The body shells of a delivery robot stand on six feet. Each foot joins the shell's inner face to a screw that comes up from the deck. Please design that foot.

Measured from the robot's vertical axis, the screw stands at radius 217. At the foot's underside the shell's inner face is at radius 228.1, and it closes in by 0.31 mm for each millimetre of height. An M4 screw rises through a steel sleeve, 7 mm across, whose top is level with the foot's underside. It ends in a headed brass insert, 9 mm long under an 8 mm head, which wants a 5.9 mm hole.

The joint must keep the screw's full tightening force for years, while the shell takes knocks from luggage. The shell is 4 mm ABS, painted outside, so nothing may show there. Yearly need: 1,200.

A screw that squeezes plastic loses its tension as the plastic creeps, so the block must stay out of the clamped stack. It is 9 mm high, the same as the insert's body. The insert goes in from above and its lower end comes level with the underside, where the screw pulls it straight onto the steel sleeve. The head on top keeps it from being drawn through.

Around the 5.9 mm hole is a round boss of 13 mm, which leaves 3.5 mm of wall. From there the block widens to 26 mm toward the shell. Its outer face is cut to the shell's cone, less a thin glue line, so the whole 26 x 9 mm face bonds and nothing shows outside.

I have it sintered in PA12. The nylon is tough enough for knocks, the insert melts into it cleanly, and many small blocks fit in one build without a tool.

CAD program (CadQuery, mm):

```python
"""Foot block. Bonded into the foot of a body shell. Its insert goes in from above and is screwed down onto a steel sleeve, so that no preload reaches the plastic"""

import math
import cadquery as cq

BODY_WALL = 4  # the three body shells
BOND = 0.1  # glue line
TRIM_PLAY = 0.3  # at a trimmed edge
RING_LOW = 177
RING_T = 8
RING_TOP = RING_LOW + RING_T
BODY_LOW = RING_TOP + TRIM_PLAY
BODY_ROWS = [
    (170, 237, 237, 237, 0, 2.0, 2.0),
    (196, 229, 229, 229, 0, 2.0, 2.0),
    (240, 220, 219, 216, 0, 2.15, 2.05),
    (292, 218, 211, 204, 0, 2.6, 2.2),
    (345, 221, 206, 195, 0, 3.2, 2.4),
    (400, 228, 203, 190, 0, 3.9, 2.6),
    (460, 234, 203, 188, 0, 4.6, 2.75),
    (535, 215, 207, 188, 15, 4.2, 2.8),
    (620, 165, 213, 190, 50, 3.2, 2.8),
    (705, 110, 221, 193, 86, 2.4, 2.75),
    (790, 68, 232, 198, 112, 2.1, 2.7),
    (866, 48, 246, 202, 124, 2.0, 2.7),
    (900, 42, 253, 204, 128, 2.0, 2.7),
]
FOOT_R = 217
BLOCK_W = 26
BLOCK_H = 9
INSERT_HOLE = 5.9
INSERT_BOSS = 13

(low, _, _, wide, *_), (high, _, _, narrow, *_) = BODY_ROWS[:2]
lean = (wide - narrow) / (high - low)
reach = wide - lean * (BODY_LOW - low) - BODY_WALL * math.hypot(1, lean) - 0.75 * BOND

foot = cq.Workplane("XY", origin=(FOOT_R, 0, 0))
cone = (
    cq.Workplane("XZ")
    .polyline([(0, 0), (-reach, 0), (-(reach - lean * BLOCK_H), BLOCK_H), (0, BLOCK_H)])
    .close()
    .revolve(360, (0, 0), (0, 1))
)
block = (
    foot.circle(INSERT_BOSS / 2)
    .extrude(BLOCK_H)
    .union(foot.box(INSERT_BOSS, BLOCK_W, BLOCK_H, centered=(False, True, False), combine=False))
    .cut(foot.circle(INSERT_HOLE / 2).extrude(BLOCK_H, combine=False))
    .intersect(cone)
)

result = block
```
